Inside a wafer dryer's frame, horizontal rails run front to rear between two posts. On each side, a pair 190 apart in height carries a motor drive. Measure from the front post's rear face.

- The posts are 25 square stainless tube with 3 walls, 415.6 apart; the rail is welded between them.
- The drive's flange sits on the rail's inner side face, with M5 screws at 58.6 and 158.6, at mid-height. The drive weighs 1.5 kg.
- On the lower pair, a cable bar lies on top, with one M5 screw at 294.6.
- On the upper pair, a cross tube 25 square is welded to the inner face at 246.6. It may load one rail with up to 215 N, half a chamber's weight.
- Needed: 600 a year, in four positions per machine.

Four positions with slightly different duties tempt one into four drawings. I make one piece that carries every hole.

It is 304 tube, 25 × 3, like the posts, sawn square to 415.6. The worst load is the cross tube's 215 N. Taken as simply supported, the rail sees 215 × 246.6 × 169 / 415.6 = 21.6 N m, and with a section modulus of 1,650 mm³ that is about 13 MPa.

The holes are 7 mm, for M5 rivet nuts, because the tube is closed once welded. The two for the drive pass through both side walls, so the rail fits either side of the cabinet. The one for the cable bar is in the top wall only. On the upper rails it stays empty, which costs less than a second part number.

The part in OpenSCAD (millimetres):

```openscad
// Drive rail. z runs to the rear from the front post's rear face; -y is up.

$fn = 96;

DEPTH = 692;
TILT = 10;  // lean of the front
BAY = 508;  // pitch of the chambers along it
BROW_Y = 2 * BAY * sin(TILT);
FRONT_T = 15;
SKIN_T = 10;
TUBE = 25;
TUBE_WALL = 3;
RIVET_NUT_D = 7;
FRONT_Y = FRONT_T + TUBE / 2;
MIDDLE_Y = BROW_Y + FRONT_Y + TUBE;
REAR_Y = DEPTH - SKIN_T - TUBE / 2;
MOTOR_DRIVE_Y = 350;
MOTOR_DRIVE_HOLES = [190, 100];
CROSSING_Y = 536;
eps = 0.01;

length = REAR_Y - MIDDLE_Y - TUBE;
front = [CROSSING_Y - MIDDLE_Y - TUBE / 2];
across = [for (s = [-1, 1]) MOTOR_DRIVE_Y + s * MOTOR_DRIVE_HOLES[1] / 2 - MIDDLE_Y - TUBE / 2];

module drill(diameter, depth) {
    translate([0, 0, -eps])
        cylinder(d = diameter, h = depth + 2 * eps);
}

module tube(length) {
    linear_extrude(length)
        difference() {
            offset(r = TUBE_WALL) offset(delta = -TUBE_WALL)
                square(TUBE, center = true);
            square(TUBE - 2 * TUBE_WALL, center = true);
        }
}

difference() {
    tube(length);

    for (z = front)
        translate([0, -TUBE / 2, z])
            rotate([-90, 0, 0])
                drill(RIVET_NUT_D, TUBE_WALL);

    for (z = across)
        translate([-TUBE / 2, 0, z])
            rotate([0, 90, 0])
                drill(RIVET_NUT_D, TUBE);
}
```
